- Closes the rear of a small servo motor; carries its rear bearing and encoder. 20,000 a year.
- Datum: shaft axis, and the joint face with the stator frame (z = 0, rearward positive; y up).
- Stator core: 74 mm across, 1.5 mm proud of the joint; centres the bracket. Winding and wiring board lie between radius 20.4 and 33.6. The board's back is at z = 8.7; 24 pins on radius 31.9, 4° to each side of every 30°, reach z = 9.6. A board tab 8 wide leaves upward at z = 7.5 to 8.7.
- Bearing: 32 x 10, z = 2 to 12; 215 N across, 230 N rearward. A circlip on the 12 mm shaft turns behind it, within 19 mm across and up to z = 13.
- Four M3 tie bolts at x ±16, y ±36.2; 2 mm pin at (-12, -37.3).
- Encoder: face at z = 16, M2 screws at x ±20.8, two 1.85 mm pegs on the same radius at 60° and 240°.
- Rear cover: gasket face at z = 18, 58 mm centring diameter, four M2.5 on a 67.6 circle, on the diagonals.
- Power cap: 30 wide, on a flat at y = 39.75; M2.5 at x ±9.6, z = 4.3. Earth: M2.5 at x = 8.3, z = 11.1.
- Outside: dust and water jets (IP65). Liquid sealant closes the joint with the stator frame.

One part has to line up stator, bearing and encoder, so the accurate faces are turned or milled and the rest is left as cast. Die-cast A380 suits 20,000 a year; walls lean 1° outside and 3° inside.

The 74.06 mm register and the 32.02 mm bearing seat both open toward the stator, so they can be turned in one chucking. The register is 2.4 mm deep against 1.5 mm of core, so the bracket closes on its joint face. The bearing's 0.02 mm is room for adhesive, and a lip behind it takes the thrust. Inside the lip, a 27 mm relief, 1.6 mm deep, clears the turning inner ring and, by 0.6 mm, the circlip.

The cover screws' holes are drilled 6.8 mm deep from z = 18. The floor is at z = 12, so they would break through; pads inside keep them blind and dry. The pads end 0.5 mm behind the wiring board and 2.9 mm clear of its pins. The board's back may carry no live copper under them, nor where its tab passes the notch, 0.8 mm off. The bolt heads sink in open pockets below the gasket face. The wiring tab has a notch that opens at the joint, so the bracket slides on past it. The joint's edge is broken all round except under the power cap, where a groove would leak.

CAD program (CadQuery, mm):

```python
"""Rear bracket.

Here z counts from the motor's front mounting face, so the joint face lies at z = 32: take off 32 for the brief's z.
"""

from math import acos, atan2, cos, hypot, radians, sin, tan
import cadquery as cq

FLANGE = 80
STACK_FROM = 14
STACK_TO = 32
REAR_TO = 50
BODY_R, SEAM = 38.5, 0.25
BOLT_X = 16
BOLT_Y = 36.2
BOLT_SEAT = 45.5
BOLT_POCKET_R = 3.4
BOLT_HOLE = 3.4
DRAFT, CORE_DRAFT = 1, 3  # walls lean so that they leave the die
STOCK, CAST_R, LEAD_IN, FRAME_LEAD_IN, NOSE_R = 0.5, 0.6, 0.4, 0.3, 0.4  # machining stock, radii and chamfers
SLOPE, CORE_SLOPE = tan(radians(DRAFT)), tan(radians(CORE_DRAFT))
BODY_TOP = FLANGE / 2 - (STACK_FROM + STOCK) * SLOPE
LOBE_R = BODY_TOP - BOLT_Y
FLANK = atan2(BOLT_Y, BOLT_X) - acos((BODY_R - LOBE_R) / hypot(BOLT_X, BOLT_Y))
BOLTS = [(x, y) for y in (BOLT_Y, -BOLT_Y) for x in (BOLT_X, -BOLT_X)]
CAVITY_R = 35
REAR_FLOOR = 44
STATOR_D = 74
REGISTER_PLAY = 0.06
REGISTER_DEPTH = 2.4
REGISTER_D = STATOR_D + REGISTER_PLAY
DOWEL = (-12, -37.3)
DOWEL_D = 2
DOWEL_DEPTH = 4.5
REAR_BOSS_R, REAR_BOSS_FROM, PAD_R, PAD_FROM = 19, 34, 3, 41.2
NOTCH_W, NOTCH_TO = 10.4, 41.5  # passes the tab of the connection board
SPIGOT_R, SPIGOT_T, SPIGOT_TO = 29, 2, 52.4  # centres the encoder cover
ENCODER_FACE, ENCODER_FACE_D, SHAFT_HOLE, RELIEF_D, RELIEF = 48, 50, 14, 27, 1.6
REAR_BEARING, REAR_BEARING_Z = (12, 32, 10, 18.4), 34
REAR_SEAT_D = REAR_BEARING[1] + 0.02
REAR_LIP = REAR_BEARING_Z + REAR_BEARING[2]
COLUMN_R = 20.8
HOLDER_PEG_H = 1.2
HOLDER_PEG_ANGLE = 60
HOLDER_PEG_HOLE = 2.05
COLUMNS = [(COLUMN_R, 0), (-COLUMN_R, 0)]
COVER_SCREW_R = 33.8
COVER_THREAD = 6
COVER_DRILLED = 6.8
COVER_INSET = (REAR_TO - STACK_TO) * SLOPE
CAP_W = 30
CAP_SCREW_X = 9.6
CAP_SCREW_Z = 36.3
CAP_THREAD = 3.8
CAP_DRILLED = 4.5
EARTH_X = 8.3
EARTH_Z = 43.1
EARTH_THREAD = 5.3
EARTH_DRILLED = 6.2
CAP_SCREWS = [(CAP_SCREW_X, CAP_SCREW_Z), (-CAP_SCREW_X, CAP_SCREW_Z)]


def polar(r, angle):
    return r * cos(radians(angle)), r * sin(radians(angle))


COVER_SCREWS = [polar(COVER_SCREW_R, 45 + 90 * k) for k in range(4)]
HOLDER_PEGS = [polar(COLUMN_R, HOLDER_PEG_ANGLE + 180 * k) for k in range(2)]


def level(z):
    return cq.Workplane("XY", origin=(0, 0, z))


def figure(corners, base):
    """A closed wire on the workplane base through corners (x, y) or (x, y, radius)."""
    face = cq.Face.makeFromWires(cq.Wire.makePolygon([cq.Vector(*c[:2]) for c in corners], close=True))
    for x, y, radius in (c for c in corners if len(c) == 3):
        corner = min(face.Vertices(), key=lambda v: hypot(v.X - x, v.Y - y))
        face = face.fillet2D(radius, [corner])
    return base.newObject([face.outerWire().moved(cq.Location(base.plane))]).toPending()


def turned(corners):
    """A half section through corners (radius, z), revolved about z."""
    return figure(corners, cq.Workplane("XZ")).revolve(360, (0, 0, 0), (0, 1, 0))


def mirrored(half):
    return [*half, *[(-x, *rest) for x, *rest in reversed(half)]]


def outline(inset=0):
    """The body: a circle drawn out by flat flanks to four lobes round the tie bolts."""
    r, top = BODY_R - inset, BODY_TOP - inset
    x = (r - top * sin(FLANK)) / cos(FLANK)
    return mirrored([(x, -top, LOBE_R - inset), (r / cos(FLANK), 0, r), (x, top, LOBE_R - inset)])


def bolt_pockets(r):
    """Four outlines that round the tie bolts at radius r and open outward."""
    x, y, reach = BOLT_X - r, BOLT_Y - r / tan(radians(30)), 24
    pocket = [(x, y, r), (x + reach * cos(radians(30)), y + reach * sin(radians(30))), (x, y + reach)]
    return [[(sx * x, sy * y, *rest) for x, y, *rest in pocket] for sx in (1, -1) for sy in (1, -1)]


def drilling(d, depth, thread=0, thread_depth=0):
    """A blind hole down from z = 0 that ends in the drill's point, tapped or plain."""
    mouth = [(thread / 2, 0), (thread / 2, -thread_depth), (d / 2, -thread_depth)] if thread else [(d / 2, 0)]
    return turned([(0, 0), *mouth, (d / 2, -depth), (0, -depth - 0.3 * d)])


REGISTER_CUT = [(REGISTER_D / 2 + FRAME_LEAD_IN, STACK_TO), (REGISTER_D / 2, STACK_TO + FRAME_LEAD_IN),
                (REGISTER_D / 2, STACK_TO + REGISTER_DEPTH, 0.2), (CAVITY_R - STOCK, STACK_TO + REGISTER_DEPTH)]
SPIGOT_CUT = [(SPIGOT_R - LEAD_IN, SPIGOT_TO), (SPIGOT_R, SPIGOT_TO - LEAD_IN), (SPIGOT_R, REAR_TO, NOSE_R), (FLANGE * 0.55, REAR_TO)]
ENCODER_FACE_CUT = [(ENCODER_FACE_D / 2, ENCODER_FACE + 2 * STOCK), (ENCODER_FACE_D / 2, ENCODER_FACE, 0.2), (SHAFT_HOLE / 2, ENCODER_FACE), (SHAFT_HOLE / 2, REAR_LIP - 1)]
REAR_SEAT_CUT = [(REAR_SEAT_D / 2 + LEAD_IN, REAR_BOSS_FROM), (REAR_SEAT_D / 2, REAR_BOSS_FROM + LEAD_IN), (REAR_SEAT_D / 2, REAR_LIP, 0.2),
                 (RELIEF_D / 2, REAR_LIP), (RELIEF_D / 2, REAR_LIP + RELIEF, 0.2), (SHAFT_HOLE / 2 - STOCK, REAR_LIP + RELIEF)]


def rear_casting():
    joint, back, seat = STACK_TO - STOCK, REAR_TO + STOCK, REAR_SEAT_D / 2
    casting = figure(outline(-STOCK * SLOPE), level(joint)).extrude(back - joint, taper=DRAFT)
    # Pad under the power cap
    casting = casting.union(
        cq.Workplane("XY", origin=(0, BODY_TOP - 1, joint))
        .rect(CAP_W + 1, 2 + 2 * STOCK + 2 * COVER_INSET)
        .extrude(back - joint, taper=DRAFT)
    )
    # Spigot for the cover, and the well for the encoder
    casting = casting.union(turned([(SPIGOT_R - SPIGOT_T, back), (SPIGOT_R + 0.5, back), (SPIGOT_R + 0.3, SPIGOT_TO), (SPIGOT_R - SPIGOT_T + 0.1, SPIGOT_TO)]))
    casting = casting.cut(turned([(0, back), (SPIGOT_R - SPIGOT_T, back), (SPIGOT_R - SPIGOT_T - 0.1, ENCODER_FACE + STOCK, 1), (0, ENCODER_FACE + STOCK)]))
    # Room for the end turns and the connection board, the bearing boss and its cored seat
    casting = casting.cut(turned([(0, joint), (CAVITY_R, joint), (CAVITY_R - (REAR_FLOOR - joint) * CORE_SLOPE, REAR_FLOOR, 1.5), (REAR_BOSS_R + 0.5, REAR_FLOOR, 1.5),
                                  (REAR_BOSS_R, REAR_BOSS_FROM, 0.8), (seat - 0.3, REAR_BOSS_FROM), (seat - 0.8, REAR_LIP - STOCK, CAST_R),
                                  (SHAFT_HOLE / 2 - 0.3, REAR_LIP - STOCK), (SHAFT_HOLE / 2 - 0.7, back), (0, back)]))
    # Pads under the tapped holes
    casting = casting.union(
        level(REAR_FLOOR + 1)
        .pushPoints([*COVER_SCREWS, (EARTH_X, COVER_SCREW_R)])
        .circle(PAD_R + 0.2)
        .extrude(-(REAR_FLOOR + 1 - PAD_FROM), taper=CORE_DRAFT)
    )
    casting = casting.cut(
        cq.Workplane("XY", origin=(0, BODY_TOP - 2, joint))
        .placeSketch(cq.Sketch().rect(NOTCH_W + 0.5, 12).vertices().fillet(1))
        .extrude(NOTCH_TO - joint, taper=CORE_DRAFT)
    )
    # Pockets for the heads of the tie bolts
    for mouth in bolt_pockets(BOLT_POCKET_R):
        casting = casting.cut(figure(mouth, level(back)).extrude(-(back - BOLT_SEAT), taper=2))
    return casting


# The joint's edge stays square across the cap's seat, so that no groove runs under the gasket
seam = (
    level(STACK_TO)
    .rect(FLANGE + 10, FLANGE + 10)
    .extrude(2 * SEAM)
    .cut(cq.Solid.makeLoft([figure(outline(SEAM), level(STACK_TO)).val(), figure(outline(-SEAM), level(STACK_TO + 2 * SEAM)).val()]))
    .cut(cq.Workplane("XY", origin=(0, BODY_TOP, STACK_TO)).box(CAP_W, 2, 2))
)

bracket = (
    rear_casting()
    .intersect(
        cq.Workplane("XY", origin=(0, BODY_TOP - FLANGE - 10, STACK_TO))
        .box(FLANGE + 10, FLANGE + 10, 30, centered=(True, False, False))
    )
    .cut(turned([(CAVITY_R - STOCK, STACK_TO), *REGISTER_CUT]))
    .cut(turned([(0, REAR_BOSS_FROM), *REAR_SEAT_CUT, (0, REAR_LIP + RELIEF)]))
    .cut(turned([*SPIGOT_CUT, (SPIGOT_CUT[-1][0], SPIGOT_TO)]))
    .cut(turned([(0, ENCODER_FACE_CUT[0][1]), *ENCODER_FACE_CUT, (0, REAR_LIP - 1)]))
    .cut(seam)
    .cut(level(0).pushPoints(BOLTS).circle(BOLT_HOLE / 2).extrude(FLANGE))
    .cut(level(0).pushPoints(COLUMNS).circle(1).extrude(FLANGE))
    .cut(drilling(DOWEL_D, DOWEL_DEPTH).rotate((0, 0, 0), (1, 0, 0), 180).translate((*DOWEL, STACK_TO)))
)
for x, y in COVER_SCREWS:
    bracket = bracket.cut(drilling(2.05, COVER_DRILLED, 2.5, COVER_THREAD).translate((x, y, REAR_TO)))
for x, y in HOLDER_PEGS:
    bracket = bracket.cut(drilling(HOLDER_PEG_HOLE, HOLDER_PEG_H + 0.5).translate((x, y, ENCODER_FACE)))
for x, z in CAP_SCREWS:
    bracket = bracket.cut(drilling(2.05, CAP_DRILLED, 2.5, CAP_THREAD).rotate((0, 0, 0), (1, 0, 0), -90).translate((x, BODY_TOP, z)))
bracket = bracket.cut(drilling(2.05, EARTH_DRILLED, 2.5, EARTH_THREAD).rotate((0, 0, 0), (1, 0, 0), -90).translate((EARTH_X, BODY_TOP, EARTH_Z)))

result = bracket
```
